Three pulleys hang beneath the head plate of a lifting mast, each on a pin held at both ends. This part holds one end of one pin; 1,200 are needed a year.

- Pin: 24.97 mm diameter, level, its axis 67 mm below the head plate's flat underside. It must slide out by hand for service.
- Pulley: 40 mm wide and 116 mm over its flanges, with a 2 mm shim between it and this part.
- Load: 8.3 kN straight down at each pin end, when the pump reaches its relief pressure.
- The two holders of a pin must line up well enough for the pin to slip through both.
- Permanent joint to the steel head plate; indoor use.

The load is a plain downward pull, so a flat tapered plate does the work. I cut it by laser from 12 mm S355 and weld its top edge to the head plate.

The plate is 90 mm wide at the weld and narrows to a rounded end 30 mm below the pin's axis. At the hole it is 69 mm wide. The steel left beside the hole is (69 − 25) × 12 = 528 mm², so 8.3 kN gives 16 MPa. Pressure under the pin is 8,300 / (25 × 12) = 28 MPa, low enough for a pin that is drawn out and refitted.

Welding pulls such plates out of line. The 25 mm hole is therefore cut undersize and reamed after welding, which lets the slip-fit pin pass through both holders.

CAD program (CadQuery, mm):

```python
"""Pulley hanger. The origin is on the pin's axis; y runs up to the head plate's underside, at y = 67."""

import cadquery as cq

INNER_LENGTH = 1845
MAST_FOOT = 30
RAM_OUT = 730
INNER_FOOT = MAST_FOOT + RAM_OUT
INNER_TOP = INNER_FOOT + INNER_LENGTH

PULLEY_Z = INNER_TOP - 67
HANGER_T = 12


def make_pulley_hanger():
    top = INNER_TOP - PULLEY_Z
    return (
        cq.Workplane("XY")
        .polyline([(30, -30), (45, top), (-45, top), (-30, -30)])
        .close()
        .extrude(HANGER_T)
        .edges("|Z")
        .edges("<Y")
        .fillet(26)
        .faces(">Z")
        .workplane(origin=(0, 0, 0))
        .hole(25)
    )


result = make_pulley_hanger()
```
